This is the right upper arm of a hydraulic boxing toy, driven by a small ram that pushes on a crank.

Datum: the shoulder axis; x toward the elbow, y toward the ram's side, o outward from the shoulder bracket's face.

- Shoulder stub: 7.8 mm tapering to 7.5, from o 0 to 11.8, closed by a pin head.
- Forearm: a 4 mm thick eye at (34, 0), centred at o 8.15.
- Ram: a 4 mm thick eye at (3.8, 12.4), also centred at o 8.15. Force up to 20 N.
- Return spring: its loop sits on the head of the ram eye's pin, at o 18.6. It pulls against the ram, with 3.3 N at rest and 6.8 N at the end of the punch.
- Link: for the rising punch its 4 mm thick eye is pinned at (4.5, −8.8), centred at o 12.65.
- All three eyes turn on pins that lock by a quarter turn. Beyond the eye's 4.5 mm of room, a pin has a 4.8 mm shank and then a 4.5 × 2.5 mm cross bar, 5.25 mm deep in all.

The arm swings 61° per punch. 60,000 a year.

The pins set the thickness. Each needs 5.25 mm behind its eye, so the body is 5.6 mm thick, from o 0.3 to 5.9. Each socket has a 4.8 mm seat 2.9 deep, a 1.1 mm slotted wall, and room behind it for the bar to turn.

Forearm and ram eyes share the outer face. The link runs one layer further out, so its socket stands on a 7.6 mm boss that reaches o 10.4.

The ram's 20 N on a 13 mm crank gives up to 260 N mm, which swings the arm. What rocks it on the stub is the loads' distance from the hub's middle, at o 5.9: the ram's 2.2 mm gives up to 45 N mm, and the return spring's 12.7 mm up to 86 N mm the other way. A long hub holds the arm against both: 11.25 mm on the stub, 10.4 mm across, with a bore that follows the stub's taper.

The inner side is hollowed 4.2 mm deep, which leaves a 1.4 mm outer skin and standing edges. This evens out most of the plastic and saves weight in a moving part. All sockets and hollows lie along the pivots, so ABS can be moulded in a plain two-part tool. A round shoulder pad is moulded on. Solid, it would be 5.6 mm thick, and so would the neck between the hollow and the elbow's socket, 5.5 mm long if the hollow stopped at x 26. Both would be about four times the skin, so they would sink and slow the cycle. A slot 2.8 mm wide, 3.8 deep and 13 long therefore cores the pad from the inner side, and the hollow runs on to x 28, just short of the elbow's boss. That leaves 3.5 mm before the socket, still two and a half times the skin. Three lumps about 4.7 mm across, over three times the skin, would be left as well: two beside the ram's socket, at (8.3, 10.7) and (−0.8, 10.8), and one between the hollow and the link's socket, at (7.1, −4.6). Round holes 2 mm wide and 4.2 deep core the first two from the inner side, and leave 1.3 mm to the socket and to the hollow. At the third, the hollow's edge steps out from y −2 to −3.6 between x 6 and 10.

The model, in CadQuery:

```python
"""Right upper arm. The origin lies on the shoulder axis in the body's middle plane, at o 3.1, and z points inward: o = 3.1 - z.
It is mirrored from the left arm, whose z points outward: there o = 3.1 + z."""

import math
import cadquery as cq

DRAFT = 0.8
WALL = 1.5
PLAY = 0.2  # off a running shaft
END_PLAY = 0.25
LEAD_IN = 0.35
PIVOT, EYE = 5, 4  # a pivot's eye: hole and thickness
JOURNAL = EYE + 2 * END_PLAY
AXLE, AXLE_LENGTH = 8, 11.8  # the hub's bore at its mouth, and the length of the shoulder stub
SOCKET = PIVOT - PLAY
LOCK_SEAT = 2.9
LOCK_WALL = 1.1
LOCK_SLOT = 2.7
TRUSS_OUT, ARM_OUT, ARM_HALF = -5.1, -0.5, 2.8
ARM_FACE = ARM_OUT + ARM_HALF
LINK_FACE = ARM_FACE + JOURNAL
UPPER_ARM = 34
CRANK = 13
CRANK_ANGLE = 73
UPPERCUT = (4.5, -8.8)  # the link's second socket, in the upper arm


def polar(radius, angle, centre=(0, 0)):
    return (centre[0] + radius * math.cos(math.radians(angle)), centre[1] + radius * math.sin(math.radians(angle)))


def heading(a, b):
    return math.degrees(math.atan2(b[1] - a[1], b[0] - a[0]))


SLOPE = math.tan(math.radians(DRAFT))


def closed(arcs):
    edges = []
    for arc, after in zip(arcs, arcs[1:] + arcs[:1]):
        if len(arc) == 3:
            edges.append(cq.Edge.makeThreePointArc(*arc))
        edges.append(cq.Edge.makeLine(arc[-1], after[0]))
    return cq.Wire.assembleEdges(edges)


def anticlockwise(points):
    area = sum(a[0] * b[1] - a[1] * b[0] for a, b in zip(points, points[1:] + points[:1]))
    return points if area >= 0 else points[::-1]


def poly(corners):
    """A polygon through corners (x, y) or (x, y, radius)."""
    corners = anticlockwise(list(corners))
    points = [cq.Vector(c[0], c[1], 0) for c in corners]
    ways = [(b - a).normalized() for a, b in zip(points, points[1:] + points[:1])]

    def wire(inset):
        moved = []
        for k, point in enumerate(points):
            a, b = (cq.Vector(-way.y, way.x, 0) for way in (ways[k - 1], ways[k]))
            moved.append(point + (a + b) * (inset / (1 + a.dot(b))))
        arcs = []
        for k, (corner, point) in enumerate(zip(corners, moved)):
            if len(corner) < 3 or not corner[2]:
                arcs.append([point])
                continue
            a, b = ways[k - 1], ways[k]
            turn = math.atan2(a.cross(b).z, a.dot(b))
            radius = max(corner[2] - inset * math.copysign(1, turn), 0.15)
            room = 0.49 * min((point - moved[k - 1]).Length, (moved[(k + 1) % len(moved)] - point).Length)
            run = min(radius * math.tan(abs(turn) / 2), room)
            arcs.append([point - a * run, point + (b - a).normalized() * (run * math.tan(abs(turn) / 4)), point + b * run])
        return closed(arcs)
    return wire


def disc(centre, diameter):
    return lambda inset: cq.Wire.makeCircle(diameter / 2 - inset, cq.Vector(centre[0], centre[1], 0), cq.Vector(0, 0, 1))


def belt(*circles):
    """The outline that a belt takes round circles (x, y, radius); it runs behind those of negative radius."""
    circles = anticlockwise(list(circles))
    normals = [heading(a, b) - math.degrees(math.acos((a[2] - b[2]) / math.dist(a[:2], b[:2]))) for a, b in zip(circles, circles[1:] + circles[:1])]

    def wire(inset):
        arcs = []
        for k, (x, y, radius) in enumerate(circles):
            sweep = (normals[k] - normals[k - 1]) % 360 - (360 if radius < 0 else 0)
            arcs.append([cq.Vector(*polar(radius - inset, normals[k - 1] + sweep * part, (x, y)), 0) for part in (0, 0.5, 1)])
        return closed(arcs)
    return wire


def pad(outline, z0, z1, edge=0.0, root=None):
    """A drafted extrusion, widest at the parting if it crosses it and else at z0; edge chamfers its free ends."""
    root = (0 if z0 * z1 < 0 else z0) if root is None else root
    steps = [(root, 0)]
    for z in {z0, z1} - {root}:
        run = abs(z - root)
        if 0 < edge < run:
            steps.append((z - math.copysign(edge, z - root), SLOPE * (run - edge)))
            steps.append((z, SLOPE * run + edge))
        else:
            steps.append((z, SLOPE * run))
    wires = [outline(inset).translate(cq.Vector(0, 0, z)) for z, inset in sorted(steps)]
    return cq.Workplane(obj=cq.Solid.makeLoft(wires, True))


def pocket(outline, mouth, floor):
    return pad(outline, mouth, floor, root=mouth)


def upright(profile):
    """A round body along the pull, through (z, diameter)."""
    points = [(0, profile[0][0]), *((d / 2, z) for z, d in profile), (0, profile[-1][0])]
    return cq.Workplane("XZ").polyline(points).close().revolve(360, (0, 0), (0, 1))


def lock_bar(length, width):
    """The outline of a lock's bar, or of the slot that it passes, along x."""
    return belt(*((way * (length - width) / 2, 0, width / 2) for way in (1, -1)))


def open_socket(place, mouth, back):
    """A quarter-turn pin's seat and slotted wall, with the room behind them, cored from the back of the piece."""
    seat = mouth - LOCK_SEAT
    wall = seat - LOCK_WALL
    return (
        upright([(mouth, SOCKET + LEAD_IN), (mouth - LEAD_IN, SOCKET), (seat, SOCKET)])
        .union(pocket(lock_bar(SOCKET - 0.1, LOCK_SLOT), seat + 0.1, wall - 0.1))
        .union(upright([(wall, PIVOT), (back, PIVOT + 2 * SLOPE * (wall - back))]))
        .translate((place[0], place[1], 0))
    )


def make_left_upper_arm():
    """The link's rear pin chooses the punch: it is turned a quarter, drawn, and locked in the other socket. In that of the truss, which is the shoulder bracket, the link opens the elbow
    for a jab. In the one beside the shoulder it holds the elbow bent, so that the glove starts at the belt and rises to the face: an uppercut."""
    crank, elbow = polar(CRANK, CRANK_ANGLE), (UPPER_ARM, 0)
    boss = TRUSS_OUT + WALL + AXLE_LENGTH - END_PLAY - ARM_OUT

    arm = pad(belt((1, 2, 10), (19, -13, -10), (31, 0, 3.4), (24, 18, -14), (*crank, 4.4)), -ARM_HALF, ARM_HALF, edge=0.8)
    arm = arm.union(pad(disc(elbow, 11.4), -4.6, ARM_HALF, edge=0.5))

    # the shoulder pad on its stem
    arm = arm.union(pad(poly([(-2, -6), (10.5, -4), (7.5, -14), (-1.5, -13.5)]), -1.5, 1.5))
    shoulder_pad = (
        cq.Workplane("XY")
        .polyline([(0, 0), (0, 2.1), (0.7, 2.8), (15.3, 2.8), (16, 2.1), (16, 0)])
        .close()
        .revolve(360, (0, 0), (1, 0))
        .rotate((0, 0, 0), (0, 0, 1), -6)
        .translate((-6, -13.3, 0))
    )
    arm = arm.union(shoulder_pad)

    arm = arm.union(pad(disc((0, 0), AXLE + 2.4), ARM_HALF - 1, boss, edge=0.3))
    arm = arm.union(pad(disc(UPPERCUT, 7.6), 0.2 - ARM_HALF, LINK_FACE - ARM_OUT, edge=0.3))

    # steps out toward the link's socket, and runs on into the neck as far as the elbow's boss allows
    hollow = pocket(poly([(3.5, -2.4, 0.6), (6, -2.2), (6, -3.6, 0.6), (10, -3.6, 0.6), (10, -1.9), (14, -1.6, 2), (28, -1, 0.8), (28, 1.8, 0.8), (26, 1.8), (16, 4.6, 4), (9, 8.4, 1), (-3, 8.4, 2), (-6, 4.5, 1), (0, 3)]), -ARM_HALF, 1.4)
    hollow = hollow.union(pocket(poly([(0, 1.6), (-7.2, 3.2, 0.6), (-6.4, -2.6, 3), (-2, -6, 3), (1.2, -6.3, 0.6), (1.2, -2)]), -ARM_HALF, 1.4))
    hub = cq.Workplane("XY", origin=(0, 0, -ARM_HALF)).circle((AXLE + 2.6) / 2).extrude(ARM_HALF + 2, taper=-DRAFT)
    arm = arm.cut(hollow.cut(hub))

    # cores the shoulder pad, along its axis
    core = pocket(belt((2.9, 0, 1.4), (13.1, 0, 1.4)), -ARM_HALF - 0.2, 1)
    arm = arm.cut(core.rotate((0, 0, 0), (0, 0, 1), -6).translate((-6, -13.3, 0)))

    for place in [(8.3, 10.7), (-0.8, 10.8)]:  # core the lumps beside the ram's socket
        arm = arm.cut(pocket(disc(place, 2), -ARM_HALF, 1.4))
    for x in (13, 18):  # panel seams
        arm = arm.cut(pocket(belt((x, -2.4, 0.4), (x + 3, 2.6, 0.4)), ARM_HALF, ARM_HALF - 0.4))

    return (
        arm.cut(pocket(disc(elbow, 7.4), -4.6, -2.6))
        .cut(pocket(disc((0, 0), AXLE), -ARM_HALF, boss))
        .cut(open_socket(elbow, ARM_HALF, -ARM_HALF))
        .cut(open_socket(crank, ARM_HALF, -ARM_HALF))
        .cut(open_socket(UPPERCUT, LINK_FACE - ARM_OUT, -ARM_HALF))
    )


result = make_left_upper_arm().mirror("XY")
```
